In a servo motor, three 1.6 mm phase leads and two 0.8 mm sensor leads must pass over a brake whose armature, 65 across, spins beneath them. Measured back from the motor's flange and 35 above the axis, the phase leads start at 98 at x -9.4, 0 and 9.4 and the sensor leads at x 12.3; they end in two sockets side by side, 9.4 x 3.8 and 5.4 x 3.8 and 14 long, with mouths at 163, which pass a wall at 140 to 145 through a curved window from radius 31.9 to 38.5. Round them lie the housing, 80 across inside up to 102, and then the shield, which narrows from 81 to 79 near the wall. Winding resin reaches 105.5 round the part's front end and can hold it, the winding may reach 150 °C, and 10,000 a year are needed.

Glass-filled PPS stands the winding's heat and stays stiff, which matters for a strip that is held only at its front end. The resin grips the first 4 mm, from 101.5 to 105.5.

The duct is 3.8 thick, the height of the sockets, and centred 35 above the axis. Its flat underside then runs 0.6 above the armature. At its foot it is wide enough for leads 9.4 apart; between 104 and 134 the grooves swing together, and the neck is 17.8 wide, just the two sockets with 1 mm walls. Its top corners lie at radius 38, inside the window, and those of the foot at up to 39.5, inside the housing.

Grooves 1.8 wide take one phase lead or both sensor leads and leave a 1 mm floor between lead and armature. Nothing in the duct holds the leads down, as they have 0.2 play, so a drop of epoxy fixes them in each groove at the neck before it enters the window. Epoxy holds the sockets in their slots too. The grooves open upward and the socket slots go right through, so a plain two-part mould that parts at the underside makes it without slides. The outside, 3.8 high, and the grooves, 2.8 deep, would drag in that mould if they stood square to the parting, so they have the slots' 0.6° too. It is measured across the duct, and leaves 0.54° where a groove swings most. It takes 0.04 off each outer side at the top, thins the 1 mm walls beside the sockets to 0.92 there, and widens the grooves from 1.8 at the floor to 1.86.

The model, in CadQuery:

```python
"""Lead duct."""

import cadquery as cq

DRAFT = 0.6  # degrees, on the outside, the grooves and the socket slots
LEAN = DRAFT / 57.3  # the same as a slope
LEAD_R = 35  # the duct and the sockets pass between the brake and the shield at this height
SOCKET_MOUTH_Z = 163
SOCKET_L = 14
PHASE_PLUG = dict(poles=3, rows=1, pitch=3, w=9.4, h=3.8)
SENSOR_PLUG = dict(poles=2, rows=1, pitch=2, w=5.4, h=3.8)
DUCT_T, DUCT_WALL = PHASE_PLUG["h"], 1
DUCT_W = PHASE_PLUG["w"] + SENSOR_PLUG["w"] + 3 * DUCT_WALL
DUCT_Z = (101.5, SOCKET_MOUTH_Z - 3)
DUCT_BEND_Z = (104, 134)  # the grooves draw together between these
PHASE_SOCKET_X = DUCT_WALL + (PHASE_PLUG["w"] - DUCT_W) / 2
SENSOR_SOCKET_X = (DUCT_W - SENSOR_PLUG["w"]) / 2 - DUCT_WALL
TERMINAL_PITCH = 9.4
TERMINAL_PLACES = [(side * TERMINAL_PITCH, LEAD_R) for side in (1, -1, 0)]  # U, V, W
PHASE_LANES = [(x, PHASE_SOCKET_X + x / TERMINAL_PITCH * PHASE_PLUG["pitch"]) for x, _ in TERMINAL_PLACES]  # x where the lead starts and at the socket
SENSOR_LANE = (TERMINAL_PITCH + 2.9, SENSOR_SOCKET_X)
LANE_W, SENSOR_LANE_MOUTH = 1.8, 3.2
DUCT_FOOT_X = (-TERMINAL_PITCH - LANE_W, SENSOR_LANE[0] + LANE_W)


def duct_band(foot, neck, ends, levels):
    """A strip along the duct: from between the two x of foot it swings over to between those of neck. Levels are its two (y, grow)."""
    (start, end), third = DUCT_BEND_Z, (DUCT_BEND_Z[1] - DUCT_BEND_Z[0]) / 3
    band = cq.Workplane("XZ")
    for y, grow in levels:
        (f0, f1), (n0, n1), (z0, z1) = [(a - grow, b + grow) for a, b in (foot, neck, ends)]
        band = (
            band.copyWorkplane(cq.Workplane("XZ", origin=(0, y, 0)))
            .moveTo(f0, z0)
            .lineTo(f0, start)
            .bezier([(f0, start), (f0, start + third), (n0, end - third), (n0, end)])
            .lineTo(n0, z1)
            .lineTo(n1, z1)
            .lineTo(n1, end)
            .bezier([(n1, end), (n1, end - third), (f1, start + third), (f1, start)])
            .lineTo(f1, z0)
            .close()
        )
    return band.loft(ruled=True)


DUCT_Y = LEAD_R - DUCT_T / 2
SOCKET_Z = SOCKET_MOUTH_Z - SOCKET_L


def make_lead_duct():
    """Potted into the stator. The five leads are glued into its grooves, clear of the armature, and its fork carries their two sockets through the inner wall."""
    under, top = DUCT_Y, DUCT_Y + DUCT_T
    duct = duct_band(DUCT_FOOT_X, (-DUCT_W / 2, DUCT_W / 2), DUCT_Z, ((under, 0), (top, -DUCT_T * LEAN)))

    widen = 2 * DUCT_T * LEAN
    for x, plug in ((PHASE_SOCKET_X, PHASE_PLUG), (SENSOR_SOCKET_X, SENSOR_PLUG)):
        slot = (
            cq.Workplane("XZ", origin=(x, under, SOCKET_Z + SOCKET_L / 2))
            .rect(plug["w"], SOCKET_L)
            .workplane(offset=-DUCT_T)
            .rect(plug["w"] + widen, SOCKET_L + widen)
            .loft(ruled=True)
        )
        duct = duct.cut(slot)

    depth = (DUCT_T + LANE_W) / 2
    levels = ((top - depth, 0), (top, depth * LEAN))  # the grooves keep their width at the floor and widen upward
    for lane in (*PHASE_LANES, SENSOR_LANE):
        foot, neck = [(x - LANE_W / 2, x + LANE_W / 2) for x in lane]
        duct = duct.cut(duct_band(foot, neck, (DUCT_Z[0] - 1, SOCKET_Z + 1), levels))

    funnel = cq.Workplane("XZ")
    for y, grow in levels:
        x, half, mouth = SENSOR_SOCKET_X, LANE_W / 2 + grow, SENSOR_LANE_MOUTH / 2 + grow
        funnel = (
            funnel.copyWorkplane(cq.Workplane("XZ", origin=(0, y, 0)))
            .moveTo(x - half, SOCKET_Z - 8)
            .lineTo(x + half, SOCKET_Z - 8)
            .lineTo(x + mouth, SOCKET_Z)
            .lineTo(x - mouth, SOCKET_Z)
            .close()
        )
    return duct.cut(funnel.loft(ruled=True))


result = make_lead_duct()
```
